- Clamps a gear wheel, spacers and two tapered bearings on a hollow shaft, against a circlip at the far end.
- Datum: the wheel's outer face.
- Hollow shaft: Ø25, ends 2 mm inside the wheel's face; thread M20 × 1 in its bore, 7.5 mm long.
- Wheel: bore Ø25, flat face round it.
- A second shaft, Ø15, passes through the middle and turns at up to 3,340 rpm without touching.
- The hub of the next wheel, Ø30, stands 5 mm outside the face.
- Tightened to 12 N m from outside, before that second wheel goes on.
- Runs in grease; must not work loose.

Only 5 mm are free between the two wheels, which rules out a hexagon head. The head is a flat disc, Ø34 and 4 mm thick, and leaves 1 mm to the next hub. Two Ø3 holes on a Ø26 circle take a pin spanner.

A Ø16 bore lets the Ø15 shaft through with 0.5 mm all round. The M20 × 1 thread then has only about 1.4 mm of wall at its root. At 12 N m the screw pulls with roughly 3.7 kN; on the 76 mm² that are left, that is about 50 MPa. 42CrMo4 carries it easily, and the fine thread keeps the wall as thick as it can be.

The shank is 8 mm long: 2 mm cross the gap to the shaft's end and 6 mm go into it. Thread locker keeps it from working loose. The piece is turned, bored and threaded on a lathe, its spanner holes are drilled in a jig, and it is blackened.

The model, in CadQuery:

```python
"""Tube screw. The wheel's outer face lies at z = 141, and the shank points toward +z, into the hollow shaft."""

import cadquery as cq

LEAD_IN = 0.5
TUBE_THREAD = (20, 1, 6.5)  # diameter, pitch, length

head = (
    cq.Workplane("XY", origin=(0, 0, 137))
    .circle(34 / 2)
    .extrude(141 - 137)
    .edges("%CIRCLE")
    .chamfer(LEAD_IN)
)

# Threads are plain, at their major diameter.
shank = (
    cq.Workplane("XY", origin=(0, 0, 141))
    .circle(TUBE_THREAD[0] / 2)
    .extrude(149 - 141)
    .faces(">Z")
    .edges()
    .chamfer(LEAD_IN)
)

# bore, with a lead-in at each end
part = (
    head.union(shank)
    .faces(">Z")
    .workplane(origin=(0, 0, 149))
    .hole(16)
    .edges(cq.selectors.RadiusNthSelector(0))
    .chamfer(LEAD_IN)
)

# holes for the pin spanner
result = (
    part.faces("<Z")
    .workplane(origin=(0, 0, 137))
    .pushPoints([(13, 0), (-13, 0)])
    .hole(3)
)
```
